Four separate 8 bar air lines must pass from the fixed housing of a swivel unit to its output flange, which turns 180° about the z axis, and this fixed part carries them. Measured up from the machine's mounting face, it sits in a Ø48 recess 4.6 mm deep without touching the machine, is held at two M3 threads at x = ±20.2, takes air from the recess floor at (18, 6), (−6, 18), (6, −18) and (18, −6), passes a rotating Ø14.4 pinion bore, and delivers air inside the output flange's Ø14 H7 bore, to ring grooves at z = 43.95, 47.25, 50.55 and 53.85, below a tool face at z = 57. The recess floor holds the base's seals: an O-ring in a Ø5 seat round each air point, and a 28.5 × 1 O-ring round the stem. The unit is washed down, and 1,500 are needed a year.

Base and stem are one piece of 7075, so no joint between them can leak. It is turned, then drilled.

The Ø13.7 stem carries five O-ring grooves at 3.3 mm pitch, one on each side of every air groove. Their Ø12.35 floors leave 0.825 mm for a 1 mm cord, a squeeze of about a sixth. Below z = 40 the stem narrows to Ø13.4, which clears the turning pinion by 0.5 mm all round.

Four Ø1.9 channels stand round a Ø5 centre bore. At their plugged ends only about 0.8 mm of wall lies inside them and 0.85 mm under the top seal groove, so these ends are closed with bonded pins; pressed plugs would strain those walls. The channels are drilled from both ends because they run the full height.

Air pushes the base off its seat with four seal areas of Ø5: 4 × 19.6 mm² × 0.8 N/mm² = 63 N, which is little for two M3 screws. Hard anodising protects the sealing surfaces.

The model, in build123d:

```python
"""Feed-through flange."""

import math
from collections import namedtuple
from build123d import *

Tapped = namedtuple("Tapped", "d pitch thread depth")  # a tapped hole: size, pitch, depth of the thread and of its drilling
Drilled = namedtuple("Drilled", "d depth")
EDGE = 0.3  # broken edges
LEAD = 0.5  # lead-in of bores and spigots
DRILL_POINT, JIG_POINT = 140, 118  # carbide drills in the machines, steel drills in a jig
SLIP = 0.04  # what a spigot is under its bore
BASE_D, BASE_T, BASE_SUNK = 48, 4.6, 0.1  # recess for the feed-through flange, which stays clear of the mounting face
BASE_SCREWS = [(-20.2, 0), (20.2, 0)]
FEED_POINTS = [(18, 6), (-6, 18), (6, -18), (18, -6)]  # where each channel passes from housing to flange
STEM_D = 13.7
STEM_TOP = 56.7
STEM_NECK_D, STEM_NECK_Z = 13.4, 40
CENTRE_BORE = 5
CHANNEL_R, CHANNEL_ANGLES = 4.3, (112.5, 157.5, 292.5, 337.5)
CHANNEL_D = 1.9
PLUG_PIN_D, PLUG_PIN_L = 2, 2  # bonded, so that they don't strain the stem's thin walls
PLUG_SEAT = Drilled(PLUG_PIN_D + 0.05, PLUG_PIN_L)
STEM_GROOVE_D = 12.35
STEM_GROOVE_W = 1.3
STEM_SEAL_TOP, STEM_SEAL_PITCH = 55.5, 3.3
STEM_SEAL_Z = [STEM_SEAL_TOP - k * STEM_SEAL_PITCH for k in range(5)]
CHANNEL_Z = [z - STEM_SEAL_PITCH / 2 for z in STEM_SEAL_Z[:4]]
OUTLET = Drilled(1.4, 2.6)  # from each channel to its ring groove
BASE_WAY_D, BASE_WAY_Z, BASE_WAY_R, BASE_MOUTH = 1.8, 2.7, 4.6, 2.3  # cross drillings in the feed-through flange
BASE_RISER = Drilled(2.5, 2.2)
BASE_COUNTERBORE = Drilled(6, 3.1)
M3_CLEAR = 3.4
UP = (Align.CENTER, Align.CENTER, Align.MIN)
DOWN = (Align.CENTER, Align.CENTER, Align.MAX)


def polar(r, angle):
    return r * math.cos(math.radians(angle)), r * math.sin(math.radians(angle))


def facing(at, outward):
    """A place on a face, with z pointing out of it."""
    return Location(Plane(at, z_dir=outward))


def half_section(points):
    """The sketch of a turned shape, from its (diameter, z) corners."""
    with BuildSketch(Plane.XZ) as section:
        Polygon(*[(d / 2, z) for d, z in points], align=None)
    return section.sketch


def groove(d, floor_d, start, width):
    """The four corners of a turned groove."""
    return [(d, start), (floor_d, start), (floor_d, start + width), (d, start + width)]


def point_length(d, point=DRILL_POINT):
    return d / 2 / math.tan(math.radians(point / 2))


def hole(size, mouth=0, point=DRILL_POINT):
    """What a drill, and a tap after it, take out below z = 0."""
    drill = size.d - size.pitch if isinstance(size, Tapped) else size.d
    corners = [(0, 0), (size.d + 2 * mouth, 0)] + [(size.d, -mouth)] * bool(mouth)
    if isinstance(size, Tapped):
        corners += [(size.d, -size.thread), (drill, -size.thread)]
    if not isinstance(size, Tapped) or size.depth > size.thread:
        corners.append((drill, -size.depth))
    with BuildPart() as cutter:
        revolve(half_section(corners + [(0, -size.depth - point_length(drill, point))]), Axis.Z)
    return cutter.part


def seat(size, mouth=0, slope=1):
    """A flat-bottomed bore below z = 0, with a lead-in."""
    with BuildPart() as cutter:
        Cylinder(size.d / 2, size.depth, align=DOWN)
        if mouth:
            Cone(size.d / 2, size.d / 2 + mouth, mouth / slope, align=DOWN)
    return cutter.part


def base_ways():
    """Each cross drilling of the feed-through flange: its mouth on the rim, the way out, and its length."""
    for angle, point in zip(CHANNEL_ANGLES, FEED_POINTS):
        start = Vector(polar(BASE_WAY_R, angle))
        out = (Vector(point) - start).normalized()
        length = math.sqrt(start.dot(out) ** 2 + ((BASE_D - SLIP) / 2) ** 2 - BASE_WAY_R**2) - start.dot(out)
        yield start + out * length + Vector(0, 0, BASE_WAY_Z), out, length


STEM_OUTLINE = [(BASE_D - SLIP - 2 * EDGE, BASE_SUNK), (BASE_D - SLIP, BASE_SUNK + EDGE), (BASE_D - SLIP, BASE_T - EDGE), (BASE_D - SLIP - 2 * EDGE, BASE_T),
                (STEM_NECK_D, BASE_T), (STEM_NECK_D, STEM_NECK_Z), (STEM_D, STEM_NECK_Z + LEAD),
                *[corner for z in reversed(STEM_SEAL_Z) for corner in groove(STEM_D, STEM_GROOVE_D, z - STEM_GROOVE_W / 2, STEM_GROOVE_W)],
                (STEM_D, STEM_TOP - EDGE), (STEM_D - 2 * EDGE, STEM_TOP)]

with BuildPart() as feed:
    revolve(half_section(STEM_OUTLINE + [(CENTRE_BORE + 2 * EDGE, STEM_TOP), (CENTRE_BORE, STEM_TOP - EDGE), (CENTRE_BORE, BASE_SUNK)]), Axis.Z)
    for angle, z in zip(CHANNEL_ANGLES, CHANNEL_Z):
        with Locations(polar(CHANNEL_R, angle)):
            Cylinder(CHANNEL_D / 2, STEM_TOP, align=UP, mode=Mode.SUBTRACT)
        with Locations((*polar(CHANNEL_R, angle), STEM_TOP), facing((*polar(CHANNEL_R, angle), BASE_SUNK), (0, 0, -1))):
            add(hole(PLUG_SEAT), mode=Mode.SUBTRACT)
        with Locations(facing((*polar(STEM_D / 2, angle), z), (*polar(1, angle), 0))):
            add(hole(OUTLET, point=JIG_POINT), mode=Mode.SUBTRACT)
    for mouth, out, length in base_ways():
        with Locations(facing(mouth + out, out)):
            add(hole(Drilled(PLUG_SEAT.d, BASE_MOUTH + 1), point=JIG_POINT), mode=Mode.SUBTRACT)
            add(hole(Drilled(BASE_WAY_D, length + 1), point=JIG_POINT), mode=Mode.SUBTRACT)
    with Locations(*[(x, y, BASE_T) for x, y in FEED_POINTS]):
        add(hole(BASE_RISER, point=JIG_POINT), mode=Mode.SUBTRACT)
    with Locations(*[facing((x, y, BASE_SUNK), (0, 0, -1)) for x, y in BASE_SCREWS]):
        add(seat(BASE_COUNTERBORE), mode=Mode.SUBTRACT)
        Hole(M3_CLEAR / 2, BASE_T)

result = feed.part
```
